Shows the reading of an upright pressure gauge on a white dial. Datum: shaft axis; heights from the dial face.

- Hub: 4 mm seat under a 6.2 mm cap, staked from behind. The pointer's back is at height 3.3 mm.
- Scale: marks 0.5 mm wide, from 36.8 to 41.3 mm off the axis.
- Stop pin: 1.5 mm across, 31 mm from the axis, 4.8 mm high. At rest the pointer's edge lies on it, with the pin's centre 2.6 degrees from the pointer's centre line.
- Window: 9.3 mm above the dial.
- It turns through 320 degrees and must not pull the reading off by its own weight.
- Dry or in glycerine, -60 to +60 °C.
- 60,000 a year.

Weight matters because the dial stands upright. The pointer is 0.5 mm aluminium, stamped in one stroke, with a flared tail 17.5 mm long. The blade's area moment about the shaft is about 1,300 mm³ and the tail's about 1,460 mm³, so they balance within about 15%.

The tip reaches 38 mm and so overlaps the short marks by 1.2 mm. It is 0.8 mm wide there, and the blade widens evenly to 3.8 mm at the shaft. At 31 mm its half-width is 0.68 mm, which puts its edge on the stop pin at the given angle.

A round boss of 8.6 mm backs the hub's cap. The hole is 4.15 mm, to leave room for paint. Black paint stands out on the white dial.

The model, in build123d:

```python
"""Pointer. Z = 0 is its back, 3.3 mm above the dial face."""

from math import cos, radians, sin
from build123d import *

POINTER_T = 0.5
POINTER_L = 38
TAIL_L = 17.5
BOSS_D = 8.6
HUB_SEAT_D = 4
PAINT_PLAY = 0.15


def polar(r, angle):
    return Vector(r * cos(radians(angle)), r * sin(radians(angle)))


with BuildPart() as pointer:
    with BuildSketch() as outline:
        with BuildLine():
            Polyline((POINTER_L, 0), (POINTER_L, 0.4), (0, 1.9), (-4, 1.9))
            flare = RadiusArc((-4, 1.9), polar(TAIL_L, 158), -40)
            RadiusArc(flare @ 1, (-TAIL_L, 0), -TAIL_L)
            mirror(about=Plane.XZ)
        make_face()
        fillet(outline.vertices().filter_by(lambda v: abs(v.Y) > BOSS_D / 2), 1.2)
        Circle(BOSS_D / 2)
    extrude(amount=POINTER_T)
    Hole((HUB_SEAT_D + PAINT_PLAY) / 2)

result = pointer.part
```
